A robot arm's waist drive stands on four posts, and this plate joins those posts to the foot plate underneath. We need 300 a year.

Measured from the waist axis, x forward:

- Foot plate below: M4 screws come up at (±39, −62) and (±21, 24), with nuts on top of this part.
- Posts, 7 mm across, stand on top at (±26, −62) and (±26, 11). Their M3 screws enter from below, and the heads sit in 7 mm holes through the foot plate.
- Two pulleys hang from above. On the axis, a 20 mm hub reaches 3 mm below this part's top face and its shaft 5 mm. At (0, −44.1), a 16 mm hub reaches 1.5 mm below and its shaft 3 mm.
- A hex key must pass from below to four motor screws on a 31 mm square round (0, −44.1). They slide 0.8 mm either way along y to tension the belt.
- The arm's tilting moment is up to 10 N m.

The pulleys decide this part. The longer shaft ends 5 mm below the top face, so a 4 mm plate would let it run into the foot. At 6 mm it clears by 1 mm.

A slot 24 mm wide runs from one pulley axis to the other and gives the larger hub 2 mm all round. Below the motor it opens into a 37 mm square with 3 mm corners, so the key reaches all four screws through the same window.

What remains is a frame 90 x 100 mm, widened at one end to take the outer M4 screws beside the posts. It is laser-cut from 6061. The 3.4 and 4.5 mm holes are smaller than the plate is thick, so they are drilled, which keeps them round and square to the face the posts stand on.

The model, in CadQuery:

```python
"""Lower deck."""

import math
import cadquery as cq


def both_sides(points):
    """The points and their mirror images across the y axis."""
    return [*points, *[(-x, *rest) for x, *rest in reversed(points)]]


CLEAR = {2: 2.4, 3: 3.4, 4: 4.5, 5: 5.5}
NEMA_HOLES = 31
BELT_PITCH = 2
SMALL_TEETH = 20
LARGE_TEETH = 48
BASE_BELT = 158


def pitch_radius(teeth):
    return teeth * BELT_PITCH / (2 * math.pi)


def centres(belt, teeth=SMALL_TEETH):
    """Centre distance of the two pulleys on a belt of that length."""
    straight = belt - (teeth + LARGE_TEETH) * BELT_PITCH / 2
    step = pitch_radius(LARGE_TEETH) - pitch_radius(teeth)
    return (straight + math.sqrt(straight**2 - 8 * step**2)) / 4


LOWER_DECK_T = 6
FOOT_BOLTS = both_sides([(39, -62), (21, 24)])
POSTS = both_sides([(26, -62), (26, 11)])
LOWER_DECK_EDGE = both_sides([(14, -67), (17, -70), (45, -70), (45, -55), (31, -49), (31, 23), (25, 30)])
BASE_MOTOR_AT = (0, -centres(BASE_BELT))
KEY_HOLE = 6

# room for the pulley hubs
hub_slot = (
    cq.Workplane("XY")
    .center(0, BASE_MOTOR_AT[1] / 2)
    .slot2D(-BASE_MOTOR_AT[1] + 24, 24, 90)
    .extrude(LOWER_DECK_T)
)

# a key reaches the motor's sliding screws
key_window = (
    cq.Workplane("XY")
    .center(*BASE_MOTOR_AT)
    .rect(NEMA_HOLES + KEY_HOLE, NEMA_HOLES + KEY_HOLE)
    .extrude(LOWER_DECK_T)
    .edges("|Z")
    .fillet(KEY_HOLE / 2)
)

result = (
    cq.Workplane("XY")
    .polyline(LOWER_DECK_EDGE)
    .close()
    .extrude(LOWER_DECK_T)
    .edges("|Z")
    .fillet(1.5)
    .cut(hub_slot)
    .cut(key_window)
    .faces(">Z")
    .workplane(origin=(0, 0, 0))
    .pushPoints(FOOT_BOLTS)
    .hole(CLEAR[4])
    .faces(">Z")
    .workplane(origin=(0, 0, 0))
    .pushPoints(POSTS)
    .hole(CLEAR[3])
)
```
